- Job: tie the two side walls of a tabletop machine together at the bottom, between its rear and front feet, and keep them upright.
- Datum: the middle of the rail's top face, which is 13 mm above the counter.
- The sides' inner faces are 235 mm to the left and right. Each side has a foot flange that reaches 14 mm inward and lies on the rail.
- Each flange takes two 3.2 mm blind rivets, 228 mm from the middle and 29 mm before and behind it.
- Load: a hand pushes the machine sideways with 50 N, 100 mm above the rail. If this rail takes it all, that is 2,500 Nmm at each end.
- Hidden under the machine, on a counter that is wiped wet. It must not touch the counter.
- 2,000 a year.

Bending at the ends decides the section. A flat strip 75 mm wide and 1 mm thick would see 2,500 / 12.5 = 200 MPa, over the 140 or so at which plain galvanised steel yields. With both long edges folded down to 8 mm overall, the same strip sees about 68 MPa.

The walls end 5 mm above the counter. The 75 mm width keeps the rivet heads on flat sheet, clear of the bends.

Nobody sees the piece, so it is galvanised DX51D, laser cut and folded twice. It is 466 mm long, so that each end stops 2 mm short of the side's inner face, under the flat of the flange and clear of its bend. The sides stand above the rail and never meet its ends, so the rivet holes alone set the machine's width. The lower corners of the walls are cut off at 5 mm.

The model, in CadQuery:

```python
"""Middle rail."""

import cadquery as cq

T = 1  # sheet; it is bent at an inside radius of T
RIVET_HOLE = 3.3
RAIL_W = 75
RAIL_H = (11, 8)
RAIL_HALF = 233
RAIL_RIVET = (228, 29)


def channel(width, depth, t=T):
    """An upturned channel with its top at 0."""
    inside = (
        cq.Workplane("XY", origin=(0, 0, -depth))
        .box(2 * RAIL_HALF, width - 2 * t, depth - t, centered=(True, True, False))
        .edges("|X and >Z")
        .fillet(t)
    )
    return (
        cq.Workplane("XY", origin=(0, 0, -depth))
        .box(2 * RAIL_HALF, width, depth, centered=(True, True, False))
        .edges("|X and >Z")
        .fillet(2 * t)
        .cut(inside)
    )


def make_cross_rail(depth):
    return (
        channel(RAIL_W, depth)
        .edges("|Y and <Z")
        .chamfer(5)
        .faces(">Z")
        .workplane(origin=(0, 0, 0))
        .rarray(2 * RAIL_RIVET[0], 2 * RAIL_RIVET[1], 2, 2)
        .hole(RIVET_HOLE)
    )


result = make_cross_rail(RAIL_H[1])
```
